A driverless forklift needs a cross wall between its pump bay and its battery bay, 200 a year. Datum: x from the centre line, z from the ground. The wall's front face is at y = 420.

It is welded to:
- the floor, top at z = 114.5, and side plates at x = ±457.3
- on its front, two cheeks at x = ±240 to ±259, up to z = 508, and a pump shelf at z = 690 to 702.7
- on its back, the battery floor at z = 229.3 to 242

It also holds:
- an oil tank on its front, by M8 screws at x = ±197, z = 180 and 520
- an electronics plate on its top edge at z = 895, by M8 screws at x = ±360, 8 mm behind the front face

Cooling air must pass above the pump shelf. Half of a 708 kg battery rests on the wall, and each cheek can twist it with 18 kN·m about the cross axis. Spare weight is unwelcome.

A flat S355 plate, laser-cut and drilled in a jig, does this job, since all its neighbours are welded or screwed to plain faces and edges.

The top edge sets a floor for the thickness. An M8 thread in the edge of 15.88 mm plate keeps 3.9 mm of steel on each side. The threads are 18 mm deep.

A 420 x 90 mm slot centred at z = 790 passes the air above the shelf. Behind the tank and just above it, a 330 x 370 mm window with 40 mm corners takes out 15 kg. It ends at x = ±165, which leaves 32 mm to the tank screws' centres and 75 mm of plate before the cheeks. That is where their twist comes in.

The battery's 3.5 kN is small for this section. The twist bends the plate locally, and I have no short sum for it, so that stress should be measured on the first frame.

CAD program (CadQuery, mm):

```python
"""Front bulkhead, drawn flat: y is the height above the ground, and z runs from the rear face to the front one."""

import cadquery as cq

T10 = 9.53
T13 = 12.7
T16 = 15.88
PITCH = {3: 0.5, 4: 0.7, 5: 0.8, 6: 1, 8: 1.25, 10: 1.5, 12: 1.75, 14: 2, 16: 2, 20: 2.5}
SIDES = (1, -1)  # left, right
HALF_WIDTH = 470
INSIDE = HALF_WIDTH - T13
SILL = 105  # ground clearance
FLOOR_TOP = SILL + T10
WALL_TOP = 895
WALL_T = T16
TANK_HALF = 180
TANK_FLANGE = 30
TANK_SCREWS = [(s * (TANK_HALF + TANK_FLANGE / 2 + 2), z) for s in SIDES for z in (180, 520)]
PLATE_SCREW_X = 360


def tapped(size, depth, place):
    """Blind thread below the place: the thread, the run-out of the tap drill and its point."""
    core = size - PITCH[size]
    end = -depth - 2 * PITCH[size]
    profile = [(0, 0), (size, 0), (size, -depth), (core, -depth), (core, end), (0, end - 0.3 * core)]
    return (
        cq.Workplane("XY", origin=place)
        .polyline([(d / 2, y) for d, y in profile])
        .close()
        .revolve(360, (0, 0, 0), (0, 1, 0))
    )


slot = cq.Workplane("XY").center(0, 790).slot2D(420, 90).extrude(WALL_T)
screws = cq.Workplane("XY").pushPoints(TANK_SCREWS).circle(8 / 2).extrude(WALL_T)
window = cq.Workplane("XY").center(0, 470).rect(330, 370).extrude(WALL_T).edges("|Z").fillet(40)

wall = (
    cq.Workplane("XY", origin=(0, FLOOR_TOP, 0))
    .box(2 * INSIDE, WALL_TOP - FLOOR_TOP, WALL_T, centered=(True, False, False))
    .cut(slot)
    .cut(screws)
    .cut(window)
)
for s in SIDES:
    wall = wall.cut(tapped(8, 18, (s * PLATE_SCREW_X, WALL_TOP, WALL_T / 2)))

result = wall
```
